A hinge pin in a timber grab is held at one end by this piece, which must also stop it turning or sliding out. It is welded into a 40.3 mm hole in a 7.9 mm steel plate, and a hub turns close against the plate's inner face, so nothing may stand out there. The pin is 19.94 mm in diameter and ends 20 mm beyond the outer face. It has a 6 mm cross hole 7 mm from that end. Up to 18 kN acts across the pin at this support, reversing as the grab opens and closes in mud and rain. Fitters must be able to free the pin with a hammer and punch. Each grab has ten such supports, which makes 1,200 a year.

The plate alone would give the pin a bearing only 7.9 mm long. A boss turned from S355 bar lengthens it to about 26 mm inside the chamfers, and 18 kN then presses with 35 MPa. S355 also welds to the plate without special care.

The 40 mm shank fills the plate's hole and ends flush inside. A 54 mm skirt seats on the outer face and sets the depth. It is a plain collar 7 mm high, because its edge carries the weld. If it tapered into the body from a 1 mm edge, a fillet there would have a throat of only 0.7 mm, which the reversing 18 kN would load with 150 MPa. The 7 mm edge takes a weld with a throat of 5 mm and brings this down to 21 MPa. The weld's own slope leaves no sharp step at the plate.

The 6 mm cross hole lies 13 mm above the plate, clear of the skirt, with 4 mm of steel beyond it. A spring pin through boss and hinge pin locks both movements and can be punched out. The 20 mm bore is reamed after welding, in line with the opposite support.

The model, in OpenSCAD:

```openscad
// Pivot lock boss.

$fn = 96;

EDGE = 1;  // chamfer and lead-in
PIN_BORE = 20;
BOSS_D = 40;
SKIRT_D = 54;
SKIRT_H = 7;  // its square edge is as high as the leg of a weld with a throat of 5
HEAD_BOSS_H = 20;
CROSS_D = 6;  // spring pins ISO 8752
CROSS_FROM_END = 7;
CHEEK_T = 7.94;

// The section of a turned piece, from [diameter, z] corners.
module half_section(corners) {
    polygon([for (c = corners) [c[0] / 2, c[1]]]);
}

// A boss whose skirt seats on the plate; the one that locks the pin has a cross hole.
module pin_boss(height, shank, locks = false) {
    difference() {
        rotate_extrude()
            half_section([
                [PIN_BORE, -shank + EDGE],
                [PIN_BORE + 2 * EDGE, -shank],
                [BOSS_D - 2 * EDGE, -shank],
                [BOSS_D, -shank + EDGE],
                [BOSS_D, 0],
                [SKIRT_D, 0],
                [SKIRT_D, SKIRT_H],
                [BOSS_D, SKIRT_H],
                [BOSS_D, height - EDGE],
                [BOSS_D - 2 * EDGE, height],
                [PIN_BORE + 2 * EDGE, height],
                [PIN_BORE, height - EDGE]
            ]);
        if (locks)
            translate([0, 0, height - CROSS_FROM_END])
                rotate([0, 90, 0])
                    cylinder(h = SKIRT_D, d = CROSS_D, center = true);
    }
}

// height above the plate, and a shank as long as the plate is thick, so that it ends flush inside
pin_boss(HEAD_BOSS_H, CHEEK_T, locks = true);
```
